A servo motor's brake and encoder need a dust-tight cover that also carries both cable connectors. Datum: the open face, z = 0, positive towards the shaft end; y points up to the connectors.

- Carrier in front: rim 128.9 across, 4.5 high, with an O-ring; eight M4 x 45 screws from behind at (±63, ±28.5) and (±28.5, ±63), entering a 6.5 mm threaded plate. The carrier's own screw heads, 8 across and 3.1 high, stand on the same face at (±64.5, ±41) and (±41, ±64.5).
- Contents: radius 63 in the first 10 mm, then radius 60, back to z −32.
- Connectors on a plane at y 74. Power: centre x −15.3, z −17, base 36 square, 19 mm lead hole, four M3 x 8 on a 27 square. Feedback: x 21.3, z −13, base 25 square, 8 mm hole, M3 on a 19.8 square. Screws enter 4.5 mm.
- Metal contact to carrier and connectors, for earthing.
- Stay 10 mm clear of bolt lines at (±58.3, ±58.3), and within 45 mm of the open face.
- Connectors are turned by hand; 3,000 a year.

Walls here range from a 3.5 mm floor to 11 mm and more under the connectors, too thick for pressure die casting. Gravity die casting in A356 copes with that, and the die parts at the open face, with 3° of draft outside, 1° on the connectors' side, and 2° inside.

The outline is a square with cut corners. Its diagonals lie 68 mm from the axis, which leaves the mounting bolts' lines free by 14 mm. The panels between them are 71 mm wide and pass the carrier's screw heads by 1.5 mm. The top panel rises to a milled pad, thick enough for blind M3 threads, so those screws open no path for dust.

The cover is 37.5 mm deep, which leaves 2 mm behind the contents. Small raised pads under the screw heads make it 39 mm there, so an M4 x 45 screw enters the plate by 6 mm.

A milled seat, 129 mm across and 5 mm deep, fits over the rim, with a 30° lead-in for its O-ring. Open face and pad stay unpainted to carry the earth.

The model, in CadQuery:

```python
"""Rear cover."""

from math import radians, sqrt, tan
import cadquery as cq

POUR_STOCK = 1
CLEAR = {3: 3.4, 4: 4.5, 5: 5.5}  # clearance holes
PITCH = {3: 0.5, 4: 0.7, 5: 0.8, 6: 1.0, 12: 1.75}
FLANGE = 143.5
FLANGE_T = 14
HOUSING_L = 267
HOUSING_X = -FLANGE_T
CARRIER_X = HOUSING_X - HOUSING_L
CARRIER_T = 6.5
RIM_D = 129
COVER_X = CARRIER_X - CARRIER_T
COVER_L, COVER_TAPER, COVER_EDGE, COVER_CORNER = 37.5, 3, 2, 5
PANEL, PANEL_HALF, PANEL_FLAT, PANEL_DROP, DIAGONAL, PAD = 69, 35.5, 26, 1, 68, 74
COVER_SCREW, SCREW_PAD = (63, 28.5), (7.6, 1.5)
COVER_FLOOR, COVER_SEAT, COVER_LEAD, PAD_HOLE_DEPTH = 3.5, 5, 0.9, 18
BASE_THREAD = 5.3
POWER = dict(x=-304.5, y=-15.3, holes=27, hole=19)  # M40 x 1.5, eight contacts
FEEDBACK = dict(x=-300.5, y=21.3, holes=19.8, hole=8)  # M23 x 1, seventeen contacts


def eightfold(a, b):
    """A point, and its seven images in a square's lines of symmetry."""
    return [(sx * u, sy * v) for u, v in ((a, b), (b, a)) for sx in (1, -1) for sy in (1, -1)]


def square(side):
    return [(sx * side / 2, sy * side / 2) for sx, sy in ((1, 1), (-1, 1), (-1, -1), (1, -1))]


COVER_SCREWS = eightfold(*COVER_SCREW)


def outline(points):
    """A polygon; a third number rounds that corner."""
    face = cq.Face.makeFromWires(cq.Wire.makePolygon([cq.Vector(*p[:2]) for p in points], close=True))
    for u, v, radius in (p for p in points if len(p) > 2):
        corner = min(face.Vertices(), key=lambda vertex: (vertex.Center() - cq.Vector(u, v)).Length)
        face = face.fillet2D(radius, [corner])
    return face.outerWire()


def turned(points, plane="XZ"):
    """Half a section, as radius and height, revolved."""
    return cq.Workplane(plane).polyline(points).close().revolve(360, (0, 0, 0), (0, 1, 0))


def blind_hole(d, depth):
    """A tapped hole from y = 0 down: the thread at its major diameter, then the tap drill and its point."""
    core, drilled = (d - PITCH[d]) / 2, depth + 2 * PITCH[d]
    return turned([(0, 0), (d / 2, 0), (d / 2, -depth), (core, -depth), (core, -drilled), (0, -drilled - core * tan(radians(20)))], "XY")


def cover_outline(top):
    """Four panels with diagonals between them; the upper panel rises to top and carries the connectors."""
    inner, edge = DIAGONAL * sqrt(2) - PANEL_HALF, PANEL - PANEL_DROP
    side = [(inner, -PANEL_HALF, 2), (edge, -PANEL_HALF, COVER_CORNER), (PANEL, -PANEL_FLAT), (PANEL, PANEL_FLAT), (edge, PANEL_HALF, COVER_CORNER), (inner, PANEL_HALF, 2)]
    pad = [(PANEL_HALF, inner, 2), (PANEL_HALF, top), (-PANEL_HALF, top), (-PANEL_HALF, inner, 2)]
    return side + pad + [(-p[0], -p[1], *p[2:]) for p in side] + [(p[1], -p[0], *p[2:]) for p in side]


def cover_casting():
    """As it leaves the die, which parts at the open face."""
    height = COVER_L + POUR_STOCK
    rim = outline(cover_outline(PAD + 10)).translate(cq.Vector(0, 0, POUR_STOCK))
    back = rim.offset2D(-height * tan(radians(COVER_TAPER)), "intersection")[0].translate(cq.Vector(0, 0, -height))
    body = cq.Workplane(obj=cq.Solid.makeLoft([rim, back]))

    # The pad's face has a draft of one degree
    draft = tan(radians(1))
    beyond = (
        cq.Workplane("YZ", origin=(0, PAD + POUR_STOCK, -COVER_L))
        .polyline([(-10 * draft, -10), (50, -10), (50, 50), (50 * draft, 50)])
        .close()
        .extrude(FLANGE, both=True)
    )
    body = body.cut(beyond).faces("<Z").edges().fillet(COVER_EDGE)

    # Screw pads on one half, which is then mirrored
    boss = cq.Solid.makeCone(SCREW_PAD[0] / 2 - 0.2, SCREW_PAD[0] / 2, SCREW_PAD[1] + COVER_EDGE)
    bosses = (
        cq.Workplane("XY", origin=(0, 0, -COVER_L - SCREW_PAD[1]))
        .pushPoints([(x, y) for x, y in COVER_SCREWS if x < 0])
        .eachpoint(lambda loc: boss.moved(loc))
    )
    other_half = cq.Workplane("YZ").rect(2 * FLANGE, 2 * FLANGE).extrude(FLANGE)
    body = body.union(bosses).cut(other_half).mirror("YZ", union=True)

    # The room inside
    mouth, floor = RIM_D / 2 - 0.8, COVER_FLOOR - COVER_L
    room = turned([(0, POUR_STOCK), (mouth, POUR_STOCK), (mouth + floor * tan(radians(2)), floor), (0, floor)])
    return body.cut(room.faces("<Z").edges().fillet(2))


def pad_place(size, u=0, v=0):
    """A point on the connector pad, in the cover's coordinates."""
    return size["y"] + v, PAD, size["x"] + u - COVER_X


part = cover_casting()

# Milled: the open face, the seat for the carrier's rim, and the pad
part = part.cut(cq.Workplane("XY").box(2 * FLANGE, 2 * FLANGE, 2, centered=(True, True, False)))
r = RIM_D / 2
part = part.cut(turned([(0, 0), (r + COVER_LEAD * tan(radians(30)), 0), (r, -COVER_LEAD), (r, -COVER_SEAT), (0, -COVER_SEAT)]))
part = part.cut(cq.Workplane("XY", origin=(0, PAD + 2, 0)).box(FLANGE, 4, FLANGE))
part = part.cut(cq.Workplane("XY").pushPoints(COVER_SCREWS).circle(CLEAR[4] / 2).extrude(-2 * COVER_L))

# Under each connector a hole for the leads and four threads
for size in (POWER, FEEDBACK):
    part = part.cut(cq.Workplane("XZ", origin=pad_place(size)).circle(size["hole"] / 2).extrude(PAD_HOLE_DEPTH))
    for u, v in square(size["holes"]):
        part = part.cut(blind_hole(3, BASE_THREAD).translate(pad_place(size, u, v)))

result = part
```
